- Covers a water tank and carries its hand pump. Datum: the tank's axis and rim plane; angles in plan.
- Rim: 266.2 mm outside. Four M5 threaded bushes, 11.5 mm below it, end 133.8 mm from the axis at 32°, 148°, 212° and 328°.
- A carrying handle's flat feet, 22 mm high, bear outside at 148° and 212°, 135.9 mm from the axis.
- Pump: 84 mm flange on top, three M5 screws on a 64 mm circle at 67°, 187° and 307°. Its foot, 40.3 mm over corners, must pass through the middle. A stiffening ring, 84 mm outside and 43 mm inside, is fixed beneath.
- Filling: a 50 mm spout, 76 mm from the axis at 230°. A flat 68 mm flap covers it, turning on an M4 screw 107 mm out at 250°.
- Load: 150 N up or down at the pump.
- Outdoors, splashed. 2,000 a year; a press tool is allowed.

One pressing can give the skirt, the flap's seat and the stiffening together, so this part earns its tool. The sheet is galvanised steel, 1.52 mm, with an inside corner of 3.1 mm, about two thicknesses, so that it draws without tearing.

The skirt is 24 mm deep and 271.8 mm across. Inside it clears the rim by 1.3 mm and the bushes by nearly 0.6 mm. Its screw holes are 6.4 mm, to take up errors between lid and tank.

The flap's seat stands 2.7 mm high, so splashes on the lid run round the opening. A round panel, 80 mm across and 4.2 mm high, stiffens the opposite side.

Holes are pierced after drawing, when they can no longer stretch: 43 mm for the pump, 56 mm for filling, three of 5.8 mm for the pump's screws and one of 4.3 mm for the pivot.

The part in CadQuery (millimetres):

```python
"""Lid."""

from math import acos, cos, radians, sin, tan
import cadquery as cq

LID_Z, LID_R, LID_T, SKIRT_H, LID_HOLE = 495, 135.9, 1.52, 24, 43
LID_CORNER = 3.1  # inside, two thicknesses for the draw
SCREW_Z, SCREW_AT = 482, 32
LID_SCREWS = (180 - SCREW_AT, 180 + SCREW_AT, SCREW_AT, -SCREW_AT)  # two through the handle
M5_CLEAR = 5.8
SKIRT_HOLE = 6.4
EMBOSS_D, EMBOSS_H, EMBOSS_R = 80, 4.2, 84  # raised panel across from the flap
FILL_D, FILL_AT, PAD_H = 56, 230, 2.7
FLAP_D = 68
FLAP_ARM = 44
FLAP_TURN = 56
LUG_D = 18
PIVOT_HOLE = 4.3
FLANGE_D = 84
FLANGE_PCD = 64
OUTLET_AT = 127
FILL_R = (FLANGE_D + FLAP_D) / 2  # the shut flap lies against the pump's flange
FLAP_PLACE = cq.Location((0, 0, 0), (0, 0, 1), FILL_AT) * cq.Location(
    (FILL_R, 0, 0), (0, 0, 1), FLAP_TURN
)
PIVOT = (FLAP_PLACE * cq.Location((FLAP_ARM, 0, 0))).toTuple()[0]


def flap_outline(workplane, disc, lug):
    """Disc and pivot lug, joined by their tangents."""
    lean = acos((disc - lug) / 2 / FLAP_ARM)
    (x0, y0), (x1, y1) = [
        (x + d / 2 * cos(lean), d / 2 * sin(lean)) for x, d in ((0, disc), (FLAP_ARM, lug))
    ]
    return (
        workplane.moveTo(x0, -y0)
        .lineTo(x1, -y1)
        .threePointArc((FLAP_ARM + lug / 2, 0), (x1, y1))
        .lineTo(x0, y0)
        .threePointArc((-disc / 2, 0), (x0, -y0))
        .close()
    )


def lid_form(inset, depth):
    """The lid's outer face as a solid, or a face lying inset under it; the top is at z = 0."""
    form = (
        cq.Workplane("XY", origin=(0, 0, -depth))
        .circle(LID_R - inset)
        .extrude(depth - inset)
        .edges(">Z")
        .fillet(LID_CORNER + LID_T - inset)
    )
    spread = -0.6 - 2 * inset * tan(radians(22.5))
    seat = flap_outline(  # raised seat of the flap
        cq.Workplane(cq.Plane(FLAP_PLACE)).workplane(offset=-inset),
        FLAP_D + spread,
        LUG_D + spread,
    ).extrude(PAD_H, taper=45)
    panel = (
        cq.Workplane("XY", origin=(0, 0, -inset))
        .polarArray(EMBOSS_R, FILL_AT - 180, 360, 1)
        .circle((EMBOSS_D + spread) / 2)
        .extrude(EMBOSS_H, taper=45)
    )
    return form.union(seat).union(panel)


lid = (
    lid_form(0, SKIRT_H)
    .cut(lid_form(LID_T, SKIRT_H))
    .copyWorkplane(cq.Workplane("XY", origin=(0, 0, EMBOSS_H)))
    .pushPoints([(0, 0)])
    .hole(LID_HOLE)
    .polarArray(FLANGE_PCD / 2, OUTLET_AT + 60, 360, 3)
    .hole(M5_CLEAR)
    .pushPoints([FLAP_PLACE.toTuple()[0][:2]])
    .hole(FILL_D)
    .pushPoints([PIVOT[:2]])
    .hole(PIVOT_HOLE)
)

screw_hole = (
    cq.Workplane("YZ", origin=(LID_R, 0, SCREW_Z - LID_Z))
    .circle(SKIRT_HOLE / 2)
    .extrude(2, both=True)
)
for angle in LID_SCREWS:
    lid = lid.cut(screw_hole.rotate((0, 0, 0), (0, 0, 1), angle))

result = lid
```
